This body holds the drive of a robot arm's joint and carries the next link; 2,400 are needed a year, for workshops with splashed coolant. Measured from the crossing of drive axis z and port axis x, it takes a Ø110 gear seated at z −24 (twelve M4 on Ø102), a 42 × 7 bearing from −22, a Ø85 × 13 stator from −8, and a Ø108 plate at 14 with a Ø85 spigot 2 mm deep, a notch 24 mm wide toward the port for the wires, and M3 screws on Ø99 at 80, 155, 205 and 280°. A cap closes the rim, which follows z = 41 + 0.34x, and a cover ring of Ø113.2 bore grips the lower end, at −59.6, by 0.8 mm. The link's Ø113 flange meets the port at x 67.85, with a Ø89 pilot 5 mm long, ten M4 on Ø100 and a radial M4 locating screw 3 mm behind the face. Plugged wires pass from the port to above the plate; torque peaks at 227 N·m.

One body has to keep gear, bearing and stator in line and still leave a way for wires beside the motor. At 2,400 a year a steel die pays, so it is gravity die cast in A356. A sand core forms the passage from the port round the motor's shell.

The barrel is Ø116, which leaves 2.7 mm round the gear pocket and 3.5 mm round the upper chamber. A 9 mm bulkhead separates gear and motor. The gear screws into the thick ring round it from below, and a lip of Ø39 stops the bearing's outer ring.

Bearing seat and stator bore both open upward, so they can be cut from one side in line. The stator bore, Ø85.06, runs on to z 14 and centres the plate's spigot too. Its shell is 4.5 mm thick beside the passage.

The port flows into the barrel and ends in a milled face with the pilot bore, ten blind M4 threads and the locating screw's thread.

The part in CadQuery (millimetres):

```python
"""Large housing."""

import math

import cadquery as cq

SHOULDER_OFFSET = 135.85
LEAD = 0.4  # lead-in chamfer
SLIP = 0.06
SEAT_FIT = 0.024
PITCH = {2: 0.4, 2.5: 0.45, 3: 0.5, 4: 0.7, 5: 0.8, 6: 1, 8: 1.25}
BAND_T, SLIDE_T, BAND_SEAT, BAND_PROUD = 1, 0.6, 0.8, 0.2
PILOT_DEPTH = 5.5
ALIGN_SCREW_X = 3
ALIGN_M = 4
GEAR_PILOT_L, GEAR_RELIEF = 5, 0.3
PLATE_SCREW_ANGLES = (80, 155, 205, 280)
PLATE_THREAD = 7


class LARGE:
    """One size of joint, with the heights that its stack of parts gives."""

    r, port_r, out, port, rim_z, slant = 58, 56.5, 68, SHOULDER_OFFSET - 68, 41, 19
    keyhole_t, spanner_gap, seam_m, seam_n, seam_r, seam_l = 4, 4.4, 4, 10, 50, 12
    pilot_d = 89
    gear_d, gear_seat, brim_t, race_t, gear_m, gear_n, gear_r, gear_l = 110, -24, 3.3, 19.2, 4, 12, 51, 30
    bearing_d, bearing_b, lip_t = 42, 7, 2
    stator_d, stack, coil_h, coil_gap, coil_rim = 85, 13, 5.5, 1.5, 2.2
    chamber_r, spigot_l, shell_r, room_x, gear_ring = 54.5, 2, 47, 30, 13
    plate_screw_r = 49.5

    step_r = r + BAND_PROUD - BAND_T - SLIDE_T
    keyhole_z = -out + keyhole_t
    end = keyhole_z + spanner_gap
    front_z = gear_seat + lip_t
    bulkhead = front_z + bearing_b
    stack_z = bulkhead + coil_gap + coil_h
    coil_top = stack_z + stack + coil_h
    rear_z = coil_top + coil_gap
    plate_seat = rear_z + spigot_l


def sin(angle):
    return math.sin(math.radians(angle))


def cos(angle):
    return math.cos(math.radians(angle))


def polar(r, angle):
    return r * cos(angle), r * sin(angle)


def bolt_circle(r, count):
    return [polar(r, (k + 0.5) * 360 / count) for k in range(count)]


def chamfered(corners):
    """The points of an outline whose corners (r, z, size) are chamfered."""
    points = []
    for k, (r, z, *size) in enumerate(corners):
        if not size:
            points.append((r, z))
            continue
        for other in (corners[k - 1], corners[(k + 1) % len(corners)]):
            share = size[0] / math.dist((r, z), other[:2])
            points.append((r + (other[0] - r) * share, z + (other[1] - z) * share))
    return points


def turned(corners):
    """A shape turned about the z axis, from its corners (r, z)."""
    return cq.Workplane("XZ").polyline(chamfered(corners)).close().revolve(360, (0, 0, 0), (0, 1, 0))


def sleeve(bore, d, z0, z1):
    return turned([(bore / 2, z0), (d / 2, z0), (d / 2, z1), (bore / 2, z1)])


def top(z):
    return cq.Plane(origin=(0, 0, z), xDir=(1, 0, 0), normal=(0, 0, 1))


def underside(z):
    return cq.Plane(origin=(0, 0, z), xDir=(1, 0, 0), normal=(0, 0, -1))


def drill(body, face, spots, d, depth):
    return body.cut(cq.Workplane(face).pushPoints(spots).circle(d / 2).extrude(-depth))


def tap_drill(m):
    return round(m - PITCH[m], 1)


def tap(body, face, spots, m, depth):
    """Blind threads, drilled two pitches deeper."""
    body = drill(body, face, spots, m, depth)
    return drill(body, face, spots, tap_drill(m), depth + 2 * PITCH[m])


def loop(points):
    edge = cq.Edge.makeSpline([cq.Vector(p) for p in points], periodic=True, parameters=list(range(len(points) + 1)))
    return cq.Wire.assembleEdges([edge])


def loft_sides(rows, ruled=False):
    """The faces of a loft without its flat ends."""
    return [face for face in cq.Solid.makeLoft(rows, ruled).Faces() if face.geomType() != "PLANE"]


def bezier(points, t):
    n = len(points) - 1
    return sum((p * (math.comb(n, k) * t**k * (1 - t) ** (n - k)) for k, p in enumerate(points)), cq.Vector())


def rim_plane(j):
    return cq.Plane(origin=(0, 0, j.rim_z), xDir=(cos(j.slant), 0, sin(j.slant)), normal=(-sin(j.slant), 0, cos(j.slant)))


def neck(j):
    """The side port, flowing out into the barrel."""
    rails = []
    for angle in range(90, 450, 9):
        y, z = polar(j.port_r, angle)
        mouth, crease = cq.Vector(j.port, y, z), cq.Vector(math.sqrt(j.r**2 - y**2), y, z)
        round_barrel = math.degrees(math.asin(y / j.r))
        spread = (abs(round_barrel / 92) ** 3 + abs(z / (j.end + 1)) ** 3) ** (-1 / 3)
        outward = cq.Vector(*polar(1, round_barrel * spread), 0)
        foot = outward * (j.r - 0.15) + cq.Vector(0, 0, z * spread)
        along = crease - foot - outward * (crease - foot).dot(outward)
        rails.append((mouth, mouth + (crease - mouth) * 0.8, foot + along * 0.8, foot))
    rows = [loop([bezier(rail, k / 8) for rail in rails]) for k in range(9)]
    root = loop([(-j.r / 4, rail[0].y / 2, rail[0].z / 2) for rail in rails])
    faces = [
        cq.Face.makeFromWires(rows[0]),
        *loft_sides(rows),
        *loft_sides([rows[-1], root], ruled=True),
        cq.Face.makeFromWires(root),
    ]
    return cq.Workplane(obj=cq.Solid.makeSolid(cq.Shell.makeShell(faces)))


def housing_skin(j):
    barrel = cq.Workplane(cq.Plane(origin=(0, 0, j.end), xDir=(-1, 0, 0), normal=(0, 0, 1))).circle(j.r).extrude(3 * j.r)
    above_rim = cq.Workplane(rim_plane(j)).rect(5 * j.r, 5 * j.r).extrude(3 * j.r)
    return barrel.union(neck(j)).cut(above_rim)


def port_room(j):
    """The cored way from the port round the motor's shell up past the plate."""
    ring_top = j.gear_seat + j.gear_ring
    room = cq.Workplane("YZ", origin=(j.room_x, 0, 0)).circle(j.pilot_d / 2 - 1.5).extrude(j.port - j.room_x)
    return room.cut(turned([(0, j.end), (j.r, j.end), (j.r, ring_top, 2), (j.shell_r, ring_top, 2), (j.shell_r, j.r), (0, j.r)]))


def housing_bores(j):
    """From the output end up: gear pocket, front bearing seat, stator seat and upper chamber."""
    gear, bearing, stator = (j.gear_d + SLIP) / 2, (j.bearing_d + SEAT_FIT) / 2, (j.stator_d + SLIP) / 2
    coil, relief = j.stator_d / 2 - j.coil_rim / 2, j.gear_d / 2 + GEAR_RELIEF
    return [(relief, j.end), (relief, j.gear_seat - GEAR_PILOT_L), (gear, j.gear_seat - GEAR_PILOT_L), (gear, j.gear_seat),
            (bearing - 1.5, j.gear_seat), (bearing - 1.5, j.front_z), (bearing, j.front_z), (bearing, j.bulkhead, LEAD),
            (coil, j.bulkhead), (coil, j.stack_z), (stator, j.stack_z), (stator, j.plate_seat, LEAD),
            (j.chamber_r, j.plate_seat), (j.chamber_r, 2 * j.r)]


def seam_thread(j):
    return j.seam_l - j.keyhole_t + 1.5 * PITCH[j.seam_m]


def gear_thread(j):
    return j.gear_l - j.race_t - j.brim_t + 1.5 * PITCH[j.gear_m]


def plate_screws(j):
    return [polar(j.plate_screw_r, a) for a in PLATE_SCREW_ANGLES]


def align_thread(j, body):
    return drill(body, top(j.r + 1), [(j.port - ALIGN_SCREW_X, 0)], ALIGN_M, j.r + 3 - j.pilot_d / 2)


def seam_face(j, body):
    """The pilot bore and the threads that take the link's flange; the alignment screw lies along the face's x."""
    r = j.pilot_d / 2
    bore = (
        cq.Workplane("XZ", origin=(j.port, 0, 0))
        .polyline([(0, 0), (0, r + LEAD), (-LEAD, r), (-PILOT_DEPTH, r), (-PILOT_DEPTH, 0)])
        .close()
        .revolve(360, (0, 0, 0), (1, 0, 0))
    )
    body = tap(body.cut(bore), port_face(j), bolt_circle(j.seam_r, j.seam_n), j.seam_m, seam_thread(j))
    return align_thread(j, body)


def port_face(j):
    return cq.Plane(origin=(j.port, 0, 0), xDir=(0, 0, 1), normal=(1, 0, 0))


j = LARGE

part = housing_skin(j).cut(port_room(j))
part = part.cut(turned([(0, j.end), *housing_bores(j), (0, 2 * j.r)]))
part = part.cut(sleeve(2 * j.step_r, 2 * j.r + 8, j.end, j.end + BAND_SEAT))
part = seam_face(j, part)
part = tap(part, underside(j.gear_seat), bolt_circle(j.gear_r, j.gear_n), j.gear_m, gear_thread(j))
part = tap(part, top(j.plate_seat), plate_screws(j), 3, PLATE_THREAD)

result = part
```
